- Ties two parallel gimbal tubes together, so that they slide as one when the gimbal is balanced and don't wander apart when the roll motor turns.
- Tubes: 22 mm outside, 84 mm between centres, side by side.
- Datum: the pan axis, measured backward along the tubes. They are straight from -53 to 160 mm, then bend down.
- Taken up already: clamps to 45 mm, which the tubes slide through by 8 mm either way, and cable holes on the undersides at 84 mm.
- The front ends are free when the brace is fitted.
- Load: the roll motor's peak of 1.2 N m, about 14 N at each tube.
- Number: 300 a year.

The load is light; what matters is the spacing. I place the brace from 97 to 107 mm, behind the cable holes and well before the bend.

Since the front ends are free, the brace can have closed bores and needs no clamps or screws. They are 22.1 mm, which leaves a thin, even gap for glue. A length of 10 mm along the tubes keeps it square to them.

The outline is a slot shape, 112 x 28 mm, with about 3 mm of wall round each tube. A window of 52 x 18 mm opens the middle and leaves two 5 mm bars, which hold the tubes parallel better than one bar of the same metal at the centre.

It is milled from a 6061 block in one setting, so both bores keep their distance, then faced off its carrier.

The part in build123d (millimetres):

```python
"""Tube brace. The origin is midway between the tubes, 107 mm behind the pan axis; z runs forward along them."""

from build123d import *

Z = Vector(0, 0, 1)
CUT = Mode.SUBTRACT
HANGING = (Align.CENTER, Align.CENTER, Align.MAX)
TUBE_D = 22
TUBE_X = 42
BRACE_T = 10


def facing(point, way=Z):
    """A place whose z points out of a face."""
    return Plane(Vector(point), z_dir=Vector(way)).location


def spots(points, z=0.0, way=Z):
    return [facing((x, y, z), way) for x, y in points]


def drill(d, depth, places):
    with Locations(*places):
        Cylinder(d / 2, depth, align=HANGING, mode=CUT)


with BuildPart() as brace:
    with BuildSketch():
        SlotCenterToCenter(2 * TUBE_X, TUBE_D + 6)
        SlotOverall(52, 18, mode=CUT)
    extrude(amount=BRACE_T)
    drill(TUBE_D + 0.1, BRACE_T, spots([(-TUBE_X, 0), (TUBE_X, 0)], BRACE_T))

result = brace.part
```
